- Frames the address card on the front of a card delivery box.
- The card is 65 × 25 mm and 0.5 mm thick. At least 55 × 17 mm of it must stay readable.
- It is glued flat to the box's wall, which is 1.5 mm card with two holes for 2 mm rivets, 77 mm apart on a level line.
- The wall is free for 35 mm below that line and 50 mm above it.
- Handled by couriers, sometimes wet.
- 25 a year.

The frame has to stand off the wall by a little more than the card, yet lie flat at the rivets. A joggle at each end does both in one sheet.

Stainless 304, 0.5 mm thick, doesn't rust against wet card, and laser cutting needs no tool. The middle, 66 mm wide, is raised 0.77 mm, so a 0.5 mm address card fits underneath with half a millimetre to spare on each side. The channel is open above and below, so only the glue keeps the card from sliding out there. The window is 62 × 19 mm and overlaps the card by 1.5 mm at its ends and 3 mm above and below.

Each joggle is two 30° bends with a 0.75 mm inside radius, gentle enough for this sheet. Rounded ears, 13 mm high at the root, leave more metal outside the 2.1 mm rivet holes and bring the length to 89 mm. The frame is 35 mm high, and its outer corners are rounded for the couriers' hands.

CAD program (FreeCAD, mm):

```python
"""Label frame. Joggled at both ends into a raised channel for the label. Drawn on its back: the box's wall is at z = 0, and y runs up it."""

import math
import FreeCAD as App
import Part
from FreeCAD import Vector

LABEL_FRAME = (82, 35)
LABEL_WINDOW = (62, 19)
LABEL_T = 0.5
RIVET_X = 38.5
CHANNEL_W, JOGGLE_ANGLE, JOGGLE_R, JOGGLE_FLAT = 66, 30, 0.75, 1
RIVET_HOLE = 2.1
JOGGLE = math.radians(JOGGLE_ANGLE)
JOGGLE_RISE = (2 * JOGGLE_R + LABEL_T) * (1 - math.cos(JOGGLE)) + JOGGLE_FLAT * math.sin(JOGGLE)


def rounded_block(length, width, radius, z, height):
    block = Part.makeBox(length, width, height, Vector(-length / 2, -width / 2, z))
    return block.makeFillet(radius, [e for e in block.Edges if e.BoundBox.ZLength > height / 2])


def slot_block(length, width, z, height):
    r = width / 2
    x = length / 2 - r
    a, b, c, d = Vector(-x, -r, z), Vector(x, -r, z), Vector(x, r, z), Vector(-x, r, z)
    outline = Part.Wire([
        Part.LineSegment(a, b).toShape(),
        Part.Arc(b, Vector(x + r, 0, z), c).toShape(),
        Part.LineSegment(c, d).toShape(),
        Part.Arc(d, Vector(-x - r, 0, z), a).toShape(),
    ])
    return Part.Face(outline).extrude(Vector(0, 0, height))


def label_frame_plan(z, height):
    plan = rounded_block(*LABEL_FRAME, 3, z, height)
    plan = plan.fuse(slot_block(2 * RIVET_X + 12, 16, z, height)).removeSplitter()
    plan = plan.cut(rounded_block(*LABEL_WINDOW, 1, z - 1, height + 2))
    for x in (-RIVET_X, RIVET_X):
        plan = plan.cut(Part.makeCylinder(RIVET_HOLE / 2, height + 2, Vector(x, 0, z - 1)))
    return plan


def arc_step(radius, angle):
    """From the level end of an arc to the point that is angle further round, downwards."""
    return Vector(radius * math.sin(angle), 0, -radius * (1 - math.cos(angle)))


top, end = CHANNEL_W / 2, LABEL_FRAME[0]
y = -LABEL_FRAME[1]
edges = []
for z, upper, lower in ((0, JOGGLE_R, JOGGLE_R + LABEL_T), (LABEL_T, JOGGLE_R + LABEL_T, JOGGLE_R)):
    crest = Vector(top, y, JOGGLE_RISE + z)
    slope = crest + arc_step(upper, JOGGLE)
    slope_end = slope + Vector(JOGGLE_FLAT * math.cos(JOGGLE), 0, -JOGGLE_FLAT * math.sin(JOGGLE))
    foot = slope_end + arc_step(lower, JOGGLE)
    edges += [
        Part.LineSegment(Vector(0, y, JOGGLE_RISE + z), crest).toShape(),
        Part.Arc(crest, crest + arc_step(upper, JOGGLE / 2), slope).toShape(),
        Part.LineSegment(slope, slope_end).toShape(),
        Part.Arc(slope_end, foot - arc_step(lower, JOGGLE / 2), foot).toShape(),
        Part.LineSegment(foot, Vector(end, y, z)).toShape(),
    ]
edges.append(Part.LineSegment(Vector(0, y, JOGGLE_RISE), Vector(0, y, JOGGLE_RISE + LABEL_T)).toShape())
edges.append(Part.LineSegment(Vector(end, y, 0), Vector(end, y, LABEL_T)).toShape())

profile = Part.Face(Part.Wire(Part.sortEdges(edges)[0]))
half = profile.extrude(Vector(0, 2 * LABEL_FRAME[1], 0))
frame = half.fuse(half.mirror(Vector(0, 0, 0), Vector(1, 0, 0))).removeSplitter()
frame = frame.common(label_frame_plan(-LABEL_T, JOGGLE_RISE + 3 * LABEL_T)).removeSplitter()

result = frame
Part.show(result)
```
